Here is the backbone of the gantry's bridge. It spans two saddles, 760 apart, and carries the cross axis on its front. x is from the left saddle's middle, z up from the saddles' tops.

- Saddles, 146 wide: M6 from below at x ±25, 735, 785; 5 mm dowels at x ±63, 697, 823.
- Cross axis: flat back, x −36 to 774, z 27 to 162; M6 screws from the front at x −6, 119, 269, 469, 619, 744, z 38.5 and 150.5; dowels at x 109, 629, z 94.5.
- Gussets behind, 15 thick: M8 threads at x ±47.5, 712.5, 807.5, z 12, 83, 154.
- A cable tray on top: M3 at x 15 to 735, every 180.

Up to 241 N hangs at midspan, its centre about 150 mm in front of the plate. It should sag no more than 0.02 mm, and every kilogram counts because the bridge moves. 200 a year.

A plate on edge is stiff against bending under the weight. This one is 906 × 162 × 12.7 mm in 6061-T6, flush with the saddles' outer sides and the top of the cross axis. It starts as flat tooling plate, milled and anodised. The faces that seat on other parts are masked, because the cross axis is earthed through them.

Three pockets, 160 × 94 × 8.5 mm, are cut into the front behind the cross axis and save about 1 kg. They lie near mid-height, where metal does least against sag. What remains has I of about 3.7×10⁶ mm⁴, so the plate alone sags 241 × 760³ / (48 × 69,000 × 3.7×10⁶) = 0.009 mm.

That is bending only. The load hangs in front and also twists the plate, which is weak that way. Together with the cross axis's hollow base it has a torsion constant of about 3×10⁵ mm⁴. Over the 325 mm from gusset to midspan the twist is 241 × 150 / 2 × 325 / (26,000 × 3×10⁵) = 0.0008 rad, which lowers the load by about 0.1 mm more. So the 0.02 mm is kept by the plate's own sag, but not at the load.

To keep it there too, the plate must become one side of a closed box. A channel of 3 mm aluminium sheet, 130 high and 90 deep, is screwed to its back from gusset to gusset, which takes a row of M4 threads along each long edge of the plate. Partitions keep the box square, and the end ones are screwed to the gussets. It encloses 11,400 mm², and the lengths of its walls, each divided by its thickness, add up to 127. That gives a torsion constant of 4 × 11,400² / 127 = 4.1×10⁶ mm⁴. The twist then lowers the load by 0.008 mm, which with the 0.009 mm makes 0.017 mm. The box adds about 2 kg.

Some of the M8 heads for the gussets lie under the cross axis, so all are sunk 8.5 mm. The cross axis's M6 threads go right through.

The lower edge takes M6 threads 16 mm deep and reamed dowel holes. Both saddles are located from this one edge, which sets the bridge square.

The part in CadQuery (millimetres):

```python
"""Beam plate."""

import cadquery as cq

PLATE = 12.7
HALF = 67.5
WING_OUT = 73
FIXING_X = 56
BEAM_FIXING = (100, 250, 375)
BASE_PINS = 260
SPAN = 760
Y_LENGTH = 810
BEAM_HIGH = 162
BEAM_START = -36
BEAM_POCKET = (160, 94, 8.5)  # three, behind the Y base
GUSSET_X = 47.5
GUSSET_SCREWS = (12, 83, 154)
BEAM_FEET = 25
BEAM_PINS = 63  # two dowels in each saddle set the beam square to the saddles' travel
TRAY_SCREWS = range(15, 736, 180)
BOTH = (-1, 1)
PITCH = {3: 0.5, 4: 0.7, 5: 0.8, 6: 1, 8: 1.25, 12: 1.5}
TAP_DRILL = {3: 2.5, 4: 3.3, 5: 4.2, 6: 5, 8: 6.8, 12: 10.5}
CLEARANCE = {3: 3.4, 4: 4.5, 5: 5.5, 6: 6.6, 8: 9}
COUNTERBORE = {3: 6, 4: 8, 5: 9.5, 6: 11, 8: 14}
RUN_OUT, REAM_STOCK = 3, 0.2  # pitches drilled past a blind thread; what a reamer takes
PRESS = -0.02


def each_way(values, middle=0):
    return sorted(middle + k * v for v in values for k in BOTH)


def grid(xs, ys):
    return [(x, y) for x in xs for y in ys]


middle, axis = BEAM_START + Y_LENGTH / 2, BEAM_HIGH - HALF
pin = 5 + PRESS
pin_mouth = pin + 0.6

back = cq.Workplane("XZ")
underside = cq.Workplane(cq.Plane(origin=(0, PLATE / 2, 0), xDir=(1, 0, 0), normal=(0, 0, -1)))
top = cq.Workplane("XY", origin=(0, PLATE / 2, BEAM_HIGH))

plate = (
    cq.Workplane("XZ", origin=(SPAN / 2, 0, BEAM_HIGH / 2))
    .rect(SPAN + 2 * WING_OUT, BEAM_HIGH)
    .extrude(-PLATE)
    .edges("|Y")
    .fillet(0.5)
)

long, high, deep = BEAM_POCKET
pockets = (
    cq.Workplane("XZ", origin=(middle, 0, axis))
    .rarray(long + 10, 1, 3, 1)
    .rect(long, high)
    .extrude(-deep)
    .edges("|Y")
    .fillet(12)
)
plate = plate.cut(pockets)

# gussets, Y base and its pins
gusset = grid(each_way([GUSSET_X]) + each_way([GUSSET_X], SPAN), GUSSET_SCREWS)
y_base = grid(each_way(BEAM_FIXING, middle), each_way([FIXING_X], axis))
y_pins = grid(each_way([BASE_PINS], middle), [axis])
plate = (
    plate.copyWorkplane(back)
    .pushPoints(gusset)
    .cboreHole(CLEARANCE[8], COUNTERBORE[8], 8.5)
    .copyWorkplane(back)
    .pushPoints(y_base)
    .hole(6)
    .copyWorkplane(back)
    .pushPoints(y_pins)
    .cskHole(pin, pin_mouth, 90)
)

# saddles and their pins
saddle = grid(each_way([BEAM_FEET]) + each_way([BEAM_FEET], SPAN), [0])
saddle_pins = grid(each_way([BEAM_PINS]) + each_way([BEAM_PINS], SPAN), [0])
plate = (
    plate.copyWorkplane(underside)
    .pushPoints(saddle)
    .hole(6, 16)
    .copyWorkplane(underside)
    .pushPoints(saddle)
    .hole(TAP_DRILL[6], 16 + RUN_OUT * PITCH[6])
    .copyWorkplane(underside)
    .pushPoints(saddle_pins)
    .cskHole(pin, pin_mouth, 90, 8)
    .copyWorkplane(underside)
    .pushPoints(saddle_pins)
    .hole(5 - REAM_STOCK, 8 + 1)
)

# tray
tray = grid(TRAY_SCREWS, [0])
plate = (
    plate.copyWorkplane(top)
    .pushPoints(tray)
    .hole(3, 8)
    .copyWorkplane(top)
    .pushPoints(tray)
    .hole(TAP_DRILL[3], 8 + RUN_OUT * PITCH[3])
)

result = plate
```
